- One sheet of a servomotor's stator core. The stack is 60 mm long.
- Inside it turns a ten-pole magnet rotor of 55.2 mm diameter, at up to 2,000 rpm, with a 0.4 mm gap.
- Twelve coils, one to a tooth, are wound in place by a needle. Each coil's opening is 10.2 mm wide, insulation included, and lies between 32.1 and 44.9 mm from the axis.
- Outside is an aluminium housing with a 106 H7 bore. The stack must sit in it without play up to 120 °C.
- A 4 mm dowel reaches in from straight below to 51.5 mm from the axis. It must take 16 N m if the fit eases.
- 1.2 million a year, on a press that gives one piece a stroke.

The field alternates at 5 x 2,000/60 = 167 Hz, for which 0.5 mm M400-50A is thin enough. 120 sheets make the 60 mm. Stamping is the only sensible way to 1.2 million pieces.

The sheet is one closed ring, so the 56 mm bore comes round from the die and needs no joining. The price is winding through the slot mouths, which are 3 mm wide for the needle.

The teeth are 8 mm wide, which leaves 1.1 mm on each side for insulation. A tooth's flux splits two ways in the yoke, so 4 mm would do there; the thinnest place has about 5.5 mm.

The outside is 106.16 mm. With the bore at the top of its tolerance, 0.125 mm of interference remains, and aluminium outgrows that only after 103 K. The dowel's notch, 4.1 mm wide, lies behind a tooth, where the yoke carries least flux.

CAD program (build123d, mm):

```python
"""Stator lamination."""

import functools
import math
from build123d import *

STATOR_PIN_D = 4
STATOR_PIN_TIP = 51.5
TEETH = 12
SHEET = 0.5
STATOR_D, STATOR_BORE, SHRINK = 106, 56, 0.16  # the housing grips up to 150 C, or 120 C at the top of its H7 bore
NOTCH_W, NOTCH_FLOOR = STATOR_PIN_D + 0.1, STATOR_PIN_TIP - 0.5
TOOTH_W, TOOTH_NECK, TOOTH_TIP, YOKE, SLOT_MOUTH = 8, 31, 29, 46, 3  # neck, tip and yoke are measured from the axis


def polar(radius, degrees):
    return radius * math.cos(math.radians(degrees)), radius * math.sin(math.radians(degrees))


def rotated(rows, degrees):
    c, s = polar(1, degrees)
    return [(x * c - y * s, x * s + y * c, *more) for x, y, *more in rows]


def outline(rows):
    """A face through corners (x, y) or (x, y, radius)."""
    clockwise = sum(a[0] * b[1] - a[1] * b[0] for a, b in zip(rows, rows[1:] + rows[:1])) < 0
    with BuildSketch() as face:
        with BuildLine():
            Polyline(*[row[:2] for row in (rows[::-1] if clockwise else rows)], close=True)
        make_face()
        for x, y, radius in (row for row in rows if len(row) > 2):
            fillet(face.vertices().sort_by_distance((x, y, 0))[0], radius)
    return face.sketch


def slot_outline():
    """The slot about +x, between two teeth; its mouth runs out into the bore."""
    half_pitch = 180 / TEETH
    side = rotated([(TOOTH_NECK, -TOOTH_W / 2, 0.5), (YOKE, -TOOTH_W / 2, 0.5)], half_pitch)
    upper = [(STATOR_BORE / 2 - 2, SLOT_MOUTH / 2, 0.3), (TOOTH_TIP, SLOT_MOUTH / 2, 0.3), *side]
    return [(x, -y, r) for x, y, r in upper] + [(YOKE / math.cos(math.radians(half_pitch)), 0, 0.5)] + upper[::-1]


SLOTS = [rotated(slot_outline(), (k + 0.5) * 360 / TEETH) for k in range(TEETH)]
NOTCH = [(-NOTCH_W / 2, -NOTCH_FLOOR, 0.3), (NOTCH_W / 2, -NOTCH_FLOOR, 0.3), (NOTCH_W / 2, -STATOR_D / 2 - 1, 0.3), (-NOTCH_W / 2, -STATOR_D / 2 - 1, 0.3)]  # behind a tooth, where the yoke has least to carry


@functools.cache
def stator_section():
    with BuildSketch() as section:
        Circle((STATOR_D + SHRINK) / 2)
        Circle(STATOR_BORE / 2, mode=Mode.SUBTRACT)
        add([outline(rows) for rows in (*SLOTS, NOTCH)], mode=Mode.SUBTRACT)
    return section.sketch


with BuildPart() as lamination:
    extrude(stator_section(), amount=SHEET)

result = lamination.part
```
